A bottle gripper lowers a rectangular frame onto each crate to centre it, and this bar closes one end of that frame. It stands between two side bars, 8 mm thick and 45 mm high, whose inner faces are 456 mm apart. Measured from the middle of its inner face, a sheet-steel crate guide 296 mm wide meets it 18 mm above centre, and a 40 mm square corner block sits against it at each end. When the frame presses on a crate, the guide pushes up with 350 N, acting 72 mm inboard of the bar. The hall is wet and is washed down; 800 bars are needed a year.

The bar has to carry the guide's push without sagging or twisting, and take welds at both ends in a wet place. A flat of 304 stainless, laser-cut, does this without paint.

It is 456 mm long, to fill the gap between the side bars, and 45 mm high, to finish flush with them. At 8 mm it matches their thickness, so the corners join like to like. As a beam it sees 350 × 456 / 4 = 40 N m, or 15 MPa at the middle hole. The offset push twists each half with 13 N m, which adds about 15 MPa of shear. Both are low, so the guide stays where it was welded.

The corners are left square, since they end against the side bars. Three 9 mm holes lie on the centre line, 140 mm apart.

The model, in build123d:

```python
"""Frame end, lying on its inner face: the origin is the middle of that face, x runs along the bar, and y is up in the frame."""

import math
from collections import defaultdict
from build123d import *

DRAFT = 1
FRAME_W = 472
FRAME_H = 45
FRAME_T = 8


def outline(corners):
    """A face through corners (x, y), rounded corners (x, y, radius) and rounds about a centre (x, y, 0, radius), anticlockwise."""
    nodes = [(Vector(c[0], c[1]), *(*c[2:], 0, 0)[:2]) for c in corners]
    lines = []
    for (a, _, ra), (b, _, rb) in zip(nodes, nodes[1:] + nodes[:1]):
        way = (b - a).normalized().rotate(Axis.Z, math.degrees(math.asin((ra - rb) / (b - a).length)))
        out = way.rotate(Axis.Z, -90)
        lines.append([a + out * ra, b + out * rb, way])
    edges = []
    for (_, radius, round_), before, after in zip(nodes, lines[-1:] + lines, lines):
        back = radius * math.tan(math.radians(before[2].get_angle(after[2])) / 2)
        before[1], after[0] = before[1] - before[2] * back, after[0] + after[2] * back
        if radius or round_:
            edges.append(Edge.make_tangent_arc(before[1], before[2], after[0]))
    face = Face(Wire(edges + [Edge.make_line(a, b) for a, b, _ in lines]))
    return face if face.normal_at().Z > 0 else -face


def oblong(x0, x1, y0, y1, radius=0):
    return [(x0, y0, radius), (x1, y0, radius), (x1, y1, radius), (x0, y1, radius)]


def creases(solid):
    """The edges at which two faces meet at an angle."""
    faces = defaultdict(list)
    for face in solid.faces():
        for edge in face.edges():
            faces[edge].append(face)
    return ShapeList(e for e, f in faces.items() if len(f) == 2 and f[0].normal_at(e @ 0.5).get_angle(f[1].normal_at(e @ 0.5)) > 15)


def slab(axis, corners, low, high, edge=0, parting=None, within=None):
    """An outline drawn out along x, y or z from low to high: drafted from a parting, trimmed to a second view, its edges rounded."""
    plane, sign = {"x": (Plane.YZ, 1), "y": (Plane.XZ, -1), "z": (Plane.XY, 1)}[axis]
    start = low if parting is None else parting
    face = plane.offset(sign * start) * outline(corners)
    with BuildPart() as body:
        for end in {low, high} - {start}:
            extrude(face if sign * (end - start) > 0 else -face, abs(end - start), taper=0 if parting is None else DRAFT)
        if within:
            add(within, mode=Mode.INTERSECT)
        if edge:
            fillet(creases(body.part), edge)
    return body.part


def round_bar(d, low, high):
    return Solid.make_cylinder(d / 2, high - low, Plane.XY.offset(low))


def plate(corners, thick):
    add(slab("z", corners, 0, thick))


def centred(length, width, radius=0, at=(0, 0)):
    return oblong(at[0] - length / 2, at[0] + length / 2, at[1] - width / 2, at[1] + width / 2, radius)


def pierced(points, d, thick):
    with Locations(*points):
        add(round_bar(d, 0, thick), mode=Mode.SUBTRACT)


with BuildPart() as bar:
    plate(centred(FRAME_W - 2 * FRAME_T, FRAME_H), FRAME_T)
    pierced([(x, 0) for x in (-140, 0, 140)], 9, FRAME_T)

result = bar.part
```
